- Fixed core of a drone's outrunner motor: it holds the stator and both shaft bearings on the pod.
- Datum: the pod's flat seat, heights upward. The pod has a 32 mm pocket 1.8 mm deep, four M4 screws on a 40 mm circle and an 8 mm lead hole 30 mm from the axis, midway between two of the screws.
- Stator: bore 32 mm, 18 mm high, underside at 10 mm, glued.
- Bearings 24 x 12 x 6 mm: undersides at -1.5 and 24.5 mm. The lower takes 82 N of upward thrust. The upper slides on a wave spring, 23.5 mm across and 1.5 mm high when loaded.
- The turning bell's 85 mm rim starts at 4 mm, and its web at 36 mm.
- Torque: 5 N m peak.
- Dusty air; 360 a year.

Everything here must share one axis, so the carrier is turned from aluminium 6061-T6, then drilled. It is anodised, with the fits masked.

The bore has two 24 mm seats with a 21 mm lip between them. The lower bearing is pressed up against the lip, which takes the thrust. Its seat is drawn at the nominal 24 mm, and is bored to N7 for the press, 23.972 to 23.993 mm. The upper seat is 24.02 mm, so that bearing can slide on the spring, which stands on the lip's other end.

Outside, a 31.9 mm pilot enters the pocket by 1.5 mm. The stator slips over a 31.96 mm barrel and rests on a 35 mm shoulder. About 4 mm of wall remains between stator and bearing.

The flange is 84 mm across and 3 mm thick. It leaves 1 mm below the bell's rim, which keeps out coarse dirt from below. Round the screws it thickens to 7 mm for thread. At peak torque each screw takes 5 N m / 20 mm / 4 = 63 N.

The model, in OpenSCAD:

```openscad
// Stator carrier. The pod's seat lies at z = 14, so heights here are 14 mm more than the brief's.

$fn = 192;
eps = 0.01;

MOTOR_SEAT = 14;
STATOR_BORE = 32;
STATOR_Z = 24;
BEARING_D = 24;
BEARING_W = 6;
BEARING_ZS = [12.5, 38.5];
MOTOR_SCREWS = [for (a = [45:90:315]) [20 * cos(a), 20 * sin(a)]];
PHASE_X = -30;
PHASE_D = 8;
PILOT_D = 32;
LIP_D = 21;
WAVE_SPRING_H = 1.5;
BEARING_SLIP = 0.02;
SHOULDER_ZS = [BEARING_ZS[0] + BEARING_W, BEARING_ZS[1] - WAVE_SPRING_H];
CARRIER = [
    [BEARING_D / 2, BEARING_ZS[0] + 0.3],
    [BEARING_D / 2 + 0.3, BEARING_ZS[0]],
    [PILOT_D / 2 - 0.35, BEARING_ZS[0]],
    [PILOT_D / 2 - 0.05, BEARING_ZS[0] + 0.3],
    [PILOT_D / 2 - 0.05, MOTOR_SEAT],
    [42, MOTOR_SEAT],
    [42, 17],
    [25, 17],
    [25, 21],
    [17.5, 21],
    [17.5, STATOR_Z],
    [STATOR_BORE / 2 - 0.02, STATOR_Z],
    [STATOR_BORE / 2 - 0.02, 45.5],
    [STATOR_BORE / 2 - 0.52, 46],
    [BEARING_D / 2 + 0.5, 46],
    [(BEARING_D + BEARING_SLIP) / 2, 45.5],
    [(BEARING_D + BEARING_SLIP) / 2, SHOULDER_ZS[1]],
    [LIP_D / 2, SHOULDER_ZS[1]],
    [LIP_D / 2, SHOULDER_ZS[0]],
    [BEARING_D / 2, SHOULDER_ZS[0]]
];

// A hole going up from the motor seat at each place (x, y).
module bore(d, depth, places) {
    for (p = places)
        translate([p[0], p[1], MOTOR_SEAT - eps])
            cylinder(d = d, h = depth + eps);
}

module turn(profile) {
    rotate_extrude()
        polygon(profile);
}

difference() {
    turn(CARRIER);
    bore(4, 8, MOTOR_SCREWS);
    bore(PHASE_D, 4, [[PHASE_X, 0]]);
}
```
